The second data port of a server drive's plug has seven contacts at only 0.8 mm pitch, and its three earths must mate 0.5 mm before the signals, whose tips lie 1.4 mm behind the drive's front face. Measured up from the drive's bottom face, the socket touches these contacts on their upper side at 4.14 mm, while their tails are soldered to the board's upper face at 2.3 mm. The plastic body round them ends 7.8 mm back from the front, and the solder needs at least 1.5 mm of flat tail within 12.5 mm of it. They carry signal return only, and 6,000,000 are wanted a year.

At 0.8 mm pitch a blade 0.45 mm wide leaves 0.35 mm to the next one. The strip is 0.2 mm thick, and phosphor bronze holds its bends at that thickness better than plain brass would. It is stamped and gold-plated, and the same width runs from blade to tail.

The tip stands at 0.9 mm, 0.5 mm ahead of the signals.

The contact face and the solder face lie on opposite sides of the strip, so its middle has to step down 1.64 mm. The step starts at 8.3 mm, behind the plastic, and bends by 60° over inner radii of 0.6 mm. It is done by 10.1 mm and leaves 1.9 mm of flat tail before the end at 12 mm. A gentler 35° step would run to 11.1 mm, and even a tail drawn out to 12.5 mm would then have only 1.4 mm for the solder.

CAD program (CadQuery, mm):

```python
"""Fine earth, drawn with the drive lying on its cover: +z points to the drive's bottom face, so the step down to the board goes up here.
z = 0 is the middle of the blade's thickness, and y = 0 the drive's front face. BOARD_Z and PLUG_Z are measured from the cover's outer face."""

from math import cos, radians, sin
import cadquery as cq

HEIGHT = 25.8
BOARD_Z = 23.5
PLUG_Z = HEIGHT - 3.5
LONG_CONTACT = (0.9, 0.84, 0.4, PLUG_Z + 0.45, 0.5, 35)
FINE_EARTH = (LONG_CONTACT[0], 0.45, 0.2, PLUG_Z - 0.54, 0.6, 60)
JOG_Y, TAIL_Y = 8.3, 12


def jog(kind):
    """A contact's step up to the board: its height, and the straight between its two bends."""
    tip, width, t, z, radius, angle = kind
    rise = BOARD_Z - t / 2 - z
    return rise, (rise - (2 * radius + t) * (1 - cos(radians(angle)))) / sin(radians(angle))


def contact_outline(kind, end=TAIL_Y):
    tip, blade = kind[0], kind[1] / 2
    half = [(blade - 0.12, tip), (blade, tip + 0.3), (blade, end)]
    return half + [(-x, y) for x, y in half[::-1]]


def contact_side(kind, offset):
    """The bend points of a contact in (y, z), offset from its middle line, with the blade at z = 0."""
    tip, width, t, z, radius, angle = kind
    rise, straight = jog(kind)
    r, s, c = radius + t / 2, sin(radians(angle)), cos(radians(angle))
    over_y = JOG_Y + 2 * r * s + straight * c
    return [
        (JOG_Y, offset),
        (JOG_Y + (r - offset) * s, r - (r - offset) * c),
        (over_y - (r + offset) * s, rise - r + (r + offset) * c),
        (over_y, rise + offset),
    ]


kind = FINE_EARTH
t = kind[2]
rise = jog(kind)[0]
low = contact_side(kind, -t / 2)
high = contact_side(kind, t / 2)

strip = (
    cq.Workplane("YZ")
    .moveTo(0, -t / 2)
    .lineTo(*low[0])
    .tangentArcPoint(low[1], relative=False)
    .lineTo(*low[2])
    .tangentArcPoint(low[3], relative=False)
    .lineTo(TAIL_Y + 1, rise - t / 2)
    .lineTo(TAIL_Y + 1, rise + t / 2)
    .lineTo(*high[3])
    .tangentArcPoint(high[2], relative=False)
    .lineTo(*high[1])
    .tangentArcPoint(high[0], relative=False)
    .lineTo(0, t / 2)
    .close()
    .extrude(0.5, both=True)
)

outline = cq.Workplane("XY", origin=(0, 0, -1)).polyline(contact_outline(kind)).close().extrude(6)

result = strip.intersect(outline)
```
